- A dead feed robot is freed by hand: a T-handle at its tail pulls a brake cable. This part holds the handle to the chassis.
- Handle axis: level, 33 mm under a flat steel deck. Everything below is from that axis.
- The handle has an M12 x 1 barrel 30 mm long behind a 20 mm flange. A thin nut, 6 mm high and 18 mm across flats, clamps it from behind. The cable's sheath needs at least 12 mm of barrel beyond the nut.
- The hand reaches in over a moving bumper, whose top lies 37 mm under the axis.
- Pull: up to 300 N along the axis.
- Splashed with dirty water; painted with the chassis.
- 200 a year, two on each robot.

A small plate hanging from the deck is enough. The pull bends it at the weld: 300 N x 33 mm = 10 Nm on a section 40 mm wide and 8 mm thick, which is 23 MPa. So strength doesn't set the thickness. The barrel sets its upper limit: 30 mm less 8 of plate and 6 of nut leaves 16 mm for the sheath, where 12 are needed.

It is laser cut from S355 and welded along its 40 mm top edge. The hole is 12.5 mm, so the handle drops in and the nut clamps it. Below the axis the plate ends after 18 mm. That backs the whole nut, which reaches 10.4 mm at its corners, and stays 19 mm above the bumper. The lower corners are rounded to 12 mm, since a hand works beside them.

CAD program (build123d, mm):

```python
"""Release lug. The origin lies on the handle's axis; y is up, toward the deck, and z runs along the axis toward the hand."""

import math
from build123d import *

DECK_Z = (415, 425)
RELEASE_AT = (-1430, 240, 382)
RELEASE_LUG = (40, 18)
LUG_T = 8


def path(corners, closed=False):
    """Lines through corners (x, y); a corner (x, y, r) is rounded."""
    points, edges, ends = [Vector(c[0], c[1]) for c in corners], [], []
    for k, (p, c) in enumerate(zip(points, corners)):
        if len(c) < 3 or not c[2]:
            ends.append((p, None, p))
            continue
        a, b = (points[k - 1] - p).normalized(), (points[(k + 1) % len(points)] - p).normalized()
        half = math.acos(a.dot(b)) / 2
        ends.append((p + a * (c[2] / math.tan(half)), p + (a + b).normalized() * (c[2] / math.sin(half) - c[2]), p + b * (c[2] / math.tan(half))))
    for k, (start, middle, end) in enumerate(ends):
        if middle is not None:
            edges.append(Edge.make_three_point_arc(start, middle, end))
        if (closed or k + 1 < len(ends)) and (end - ends[(k + 1) % len(ends)][0]).length > 1e-6:
            edges.append(Edge.make_line(end, ends[(k + 1) % len(ends)][0]))
    return Wire(edges)


def outline(corners):
    """The face inside a closed path, looking up."""
    face = Face(path(corners, closed=True))
    return face if face.normal_at().Z > 0 else -face


def both_ends(corners):
    """A half outline and its mirror image about x = 0."""
    return corners + [(-c[0], *c[1:]) for c in corners[::-1] if c[0]]


def drill(points, d, plane=Plane.XY, depth=None):
    """Holes from a plane: right through, or so deep against its normal."""
    with Locations(plane), Locations(*points):
        if depth:
            Cylinder(d / 2, depth, align=(Align.CENTER, Align.CENTER, Align.MAX), mode=Mode.SUBTRACT)
        else:
            Hole(d / 2)


(width, depth), top = RELEASE_LUG, DECK_Z[0] - RELEASE_AT[2]
with BuildPart() as p:
    extrude(outline(both_ends([(width / 2, top), (width / 2, -depth, 12)])), amount=-LUG_T)
    drill([(0, 0)], 12.5)

result = p.part
```
